This wheel takes the drive from a servo motor to the upright pinion shaft that rolls a robot's forearm. Its mate on the motor has 24 teeth of module 1, 20° pressure angle and no profile shift, at a centre distance of 45 mm; a reduction of 2.75 is wanted. The shaft is 12 mm, with a 4 × 4 × 8 mm key. From the shaft's shoulder as datum, the mate's teeth span 0 to 9 mm, and a shim that backs a bearing's inner ring begins at 15 mm. The room round the wheel is 72 mm in diameter. Peak torque on the wheel is 5.2 N m, at up to about 1,800 rpm, in oil. The yearly need is 3,000.

A ratio of 2.75 on 24 teeth gives 66, and the tip diameter of 68 mm leaves 2 mm all round in the room. The face is 9 mm wide, matching the mate.

At 5.2 N m the tooth force is 5.2 / 0.033 = 158 N. Spread over face and module that is 18 MPa, or about 40 MPa at the root with a form factor of 2.3. Strength is ample, so wear decides: I use 16MnCr5, hobbed and case-hardened, with the bore ground afterwards.

A hub of 22 mm diameter and 6 mm length fills the distance to the shim, so the wheel itself passes the bearing's thrust and needs no separate spacer. The keyway is broached right through, 1.8 mm deep, which leaves 3.2 mm of hub above it.

The part in CadQuery (millimetres):

```python
"""Spur gear 66. z = 0 is the hub's end, at the shim; Z points to the shaft's shoulder, which lies at z = 15."""

import math
import cadquery as cq

EDGE = 0.2  # chamfer on turned edges
BACKLASH = 0.08  # off each tooth of the spur gears at the motors
KEY_WIDTH, KEY_DEEP = 4, 1.8  # DIN 6885: width, depth in the hub
GEAR_WIDE, WHEEL_BORE = 9, 12
MODULE, TEETH = 1, 66
HUB = 22
Z0, Z1 = 6, 6 + GEAR_WIDE
TIP = MODULE * (TEETH + 2)


def polar(r, angle):
    return r * math.cos(math.radians(angle)), r * math.sin(math.radians(angle))


def involute(base, r):
    return math.sqrt((r / base) ** 2 - 1) - math.acos(base / r)


def tooth_gap():
    """The gap between two 20 degree involute teeth, the first of them on +X."""
    pitch = MODULE * TEETH / 2
    base, root, top = pitch * math.cos(math.radians(20)), pitch - 1.25 * MODULE, TIP / 2 + 0.05 * MODULE
    thick = MODULE * math.pi / 2 - BACKLASH
    middle = 0.6 * root + 0.4 * top

    def flank(r, side):
        half = math.degrees(thick / (2 * pitch) + involute(base, pitch) - involute(base, r))
        return polar(r, 180 / TEETH + side * (180 / TEETH - half))

    return (
        cq.Workplane("XY")
        .moveTo(*flank(root, -1))
        .lineTo(*flank(root, 1))
        .threePointArc(flank(middle, 1), flank(top, 1))
        .lineTo(*polar(top + MODULE / 2, 180 / TEETH))
        .lineTo(*flank(top, -1))
        .threePointArc(flank(middle, -1), flank(root, -1))
        .close()
        .extrude(Z1 - Z0)
    )


bore, hub, tip = WHEEL_BORE / 2, HUB / 2, TIP / 2
blank = (
    cq.Workplane("XZ")
    .polyline([
        (bore + EDGE, 0), (hub - EDGE, 0), (hub, EDGE), (hub, Z0),
        (tip - EDGE, Z0), (tip, Z0 + EDGE), (tip, Z1 - EDGE), (tip - EDGE, Z1),
        (bore + EDGE, Z1), (bore, Z1 - EDGE), (bore, EDGE),
    ])
    .close()
    .revolve(360, (0, 0, 0), (0, 1, 0))
)

gap = tooth_gap().val()
gaps = (
    cq.Workplane("XY", origin=(0, 0, Z0))
    .polarArray(0, 0, 360, TEETH)
    .eachpoint(lambda place: gap.moved(place))
)

keyway = cq.Workplane("XY").box(bore + KEY_DEEP, KEY_WIDTH, Z1, centered=(False, True, False))

result = blank.cut(gaps).cut(keyway)
```
